A switch deck weighing 90 kg is carried into a steel cabinet on forks and set down between the side walls. Design the support that takes each end.

Datums are the wall's inner face and the deck's underside. The deck's end stops 62 from the wall. The deck is a channel, open downward, with 264 between its flanges. Two M10 bolts drop through it 80 from the wall, 100 apart and centred on its width; their flange nuts are 22 across and are tightened from below. Deck and walls are 2.66 steel sheet, and their positions may be out by 1 or 2 mm.

Each support carries half the weight, 440 N. It also takes up to 660 N along the deck's width when a stuck cable connector is pulled. The joint must earth the deck. The cabinet stands outdoors. Quantity: 400 a year.

A short cantilever off a thin wall wants depth and a broad root. I fold a downward channel from 2.66 mm mild steel, 160 wide and 50 deep, and weld its end to the wall. Laser and brake make it without special tools, and it is powder coated with the shell; the nuts' serrations bite through its coat. The deck is painted too, and lies under the bolts' heads, which the nuts don't reach. With plain heads the joint doesn't surely earth the deck, so the bolts must have serrated flanges as well.

It stands 100 out, which leaves 20 beyond the bolts' centres. With all 440 N at the tip, the moment at the wall is 44 N·m. The channel's section modulus is about 3700 mm³, so the stress is 12 MPa, low enough for transport jolts. The sideways load meets the full 160 width and matters less.

The width also gives 27 mm from each bolt's centre to the flange beside it, enough for the nut and a socket. It still sits well inside the deck's flanges. The bolt holes are slots of 16 × 13, longer away from the wall, to take up welding error.

CAD program (OpenSCAD, mm):

```openscad
// A channel whose end is welded to the wall, at x = 0; the switch deck is set down on it

$fn = 96;

T = 2.66;  // 12 gauge sheet, and its inside bend radius
CLEAR_10 = 11;  // clearance hole
WIDTH = 1626;
HALF = WIDTH / 2;
INNER = HALF - T;
CLEAT_X = 710;
CLEAT_BOLT_X = 730;
BEARER_W = 160;
BEARER_H = 50;
BEARER_BOLTS = 100;

// A rectangle hung below y = 0, with its top corners rounded
module arch(wide, high, r) {
    hull() {
        for (x = [r - wide / 2, wide / 2 - r])
            translate([x, -r]) circle(r);
        translate([-wide / 2, -high]) square([wide, high - r]);
    }
}

// The section of the bent sheet
module folded() {
    difference() {
        arch(BEARER_W, BEARER_H, 2 * T);
        translate([0, -T]) arch(BEARER_W - 2 * T, BEARER_H, T);
    }
}

// A slot along x, of overall size wide by high
module slot(wide, high) {
    hull()
        for (x = [-1, 1])
            translate([x * (wide - high) / 2, 0]) circle(d = high);
}

module deck_bearer() {
    difference() {
        translate([CLEAT_X - INNER, 0, 0])
            rotate([90, 0, 90])
                linear_extrude(INNER - CLEAT_X) folded();
        for (y = [-BEARER_BOLTS / 2, BEARER_BOLTS / 2])
            translate([CLEAT_BOLT_X - INNER, y, -2 * T])
                linear_extrude(4 * T) slot(CLEAR_10 + 5, CLEAR_10 + 2);
    }
}

deck_bearer();
```
